The free wheels of a toy cat should look like balls with loose coloured beads tumbling inside. You design the see-through outer cover. The datum is the wheel's middle plane on its axis, z outward.

The wheel's cup has a floor at z = −8 and a lip at z = 10.5. Its bore has a radius of 24.8 mm at z = 1 and 24.9 mm at the lip. Three 2.3 mm screws on radius 20.6 come through the floor from behind and stand 6 mm proud of it. A hub of 13 mm radius rises to z = 3, and an axle's head ends at z = 4.6. Seven beads of 7.5 mm need room round the hub.

Stay within z = 30. If the toy lies on its side, a child may lean on the cover with 110 N. It must never let a bead out. Plan for 100,000 a year.

Beads this small must stay shut in when the cover is leaned on or knocked. Polycarbonate is clear and tough, so the cover is moulded in it, tinted smoky, with a 2 mm wall.

The outside is part of a ball of 26 mm radius, with its crown at z = 27. Below z = 9.8 it becomes a nearly straight skirt inside the cup's lip, with about 0.2 mm of gap at its edge, far too little for a bead.

Three bosses, 5 mm thick, run down to the cup's floor. They take the screws from behind, so no head breaks the ball's outer face, and they carry a press on the crown: 110 N over three is 37 N each, about 2.6 MPa on the floor. Their pilots are 1.95 mm, fairly wide for a 2.3 mm screw, because polycarbonate cracks if a thread stretches it too much.

Six ribs and two rings stiffen the crown from inside. They end at z = 12 or higher, above the axle's head.

The part in CadQuery (millimetres):

```python
"""Rear dome."""

import math
import cadquery as cq


def sin(degrees):
    return math.sin(math.radians(degrees))


def cos(degrees):
    return math.cos(math.radians(degrees))


def tan(degrees):
    return math.tan(math.radians(degrees))


BOSS = 4.8
PC_PILOT = 1.95
DRUM_R, DOME_R, DOME_Z, DOME_WALL = 24.6, 26, 1, 2
DISC_Z = -10
DOME_SCREW_R = 20.6


def pin(d, root, tip, at=(0, 0), draft=0.6):
    """A boss or a core pin, d across at its tip and wider toward its root."""
    base = cq.Plane(origin=(*at, root), xDir=(cos(40), sin(40), 0), normal=(0, 0, tip - root))
    length = abs(tip - root)
    cone = cq.Solid.makeCone(d / 2 + length * tan(draft), d / 2, length)
    return cq.Workplane(obj=cone.moved(base.location))


def block(x0, x1, y0, y1, root, tip, draft=0.75):
    """A rib, x0 to x1 by y0 to y1 at its tip and grown for the root above it."""
    grow = (root - tip) * tan(draft)
    return (
        cq.Workplane("XY", origin=((x0 + x1) / 2, (y0 + y1) / 2, tip))
        .rect(x1 - x0, y1 - y0)
        .workplane(offset=root - tip)
        .rect(x1 - x0 + 2 * grow, y1 - y0 + 2 * grow)
        .loft(ruled=True)
    )


def screw_pilot(at, seam, way, depth, d):
    return pin(d - 2 * depth * tan(0.55), seam - way, seam + way * depth, at, 0.55)


def polar(radius, count, start=0):
    return [(radius * cos(start + 360 * k / count), radius * sin(start + 360 * k / count)) for k in range(count)]


def dome_form(wall=0.0):
    radius, skirt = DOME_R - wall, DRUM_R - wall - 0.12
    rise = math.sqrt(radius ** 2 - skirt ** 2)
    return (
        cq.Workplane("XZ")
        .moveTo(0, DOME_Z)
        .lineTo(DRUM_R - wall, DOME_Z)
        .lineTo(skirt, DOME_Z + rise)
        .threePointArc((radius * sin(35), DOME_Z + radius * cos(35)), (0, DOME_Z + radius))
        .close()
        .revolve(360, (0, 0, 0), (0, 1, 0))
    )


top, floor, bosses = DOME_Z + DOME_R, DISC_Z + DOME_WALL, polar(DOME_SCREW_R, 3)

hollow = dome_form(DOME_WALL)
for d, wall, low in ((11, 1.6, 15), (27, 1.1, 18)):
    hollow = hollow.cut(pin(d, top, low).cut(pin(d - 2 * wall, low - 1, top)))
for k in range(6):
    rib = block(5, 26, -0.5, 0.5, top, 12 if k % 2 == 0 else 16)
    hollow = hollow.cut(rib.rotate((0, 0, 0), (0, 0, 1), 60 * k))

inside = dome_form(DOME_WALL / 2).union(pin(60, DOME_Z + 3, floor - 1))

dome = dome_form().cut(hollow)
for at in bosses:
    dome = dome.union(pin(BOSS + 0.2, top, floor, at).intersect(inside))
for at in bosses:
    dome = dome.cut(screw_pilot(at, floor, 1, 10, PC_PILOT))

result = dome
```
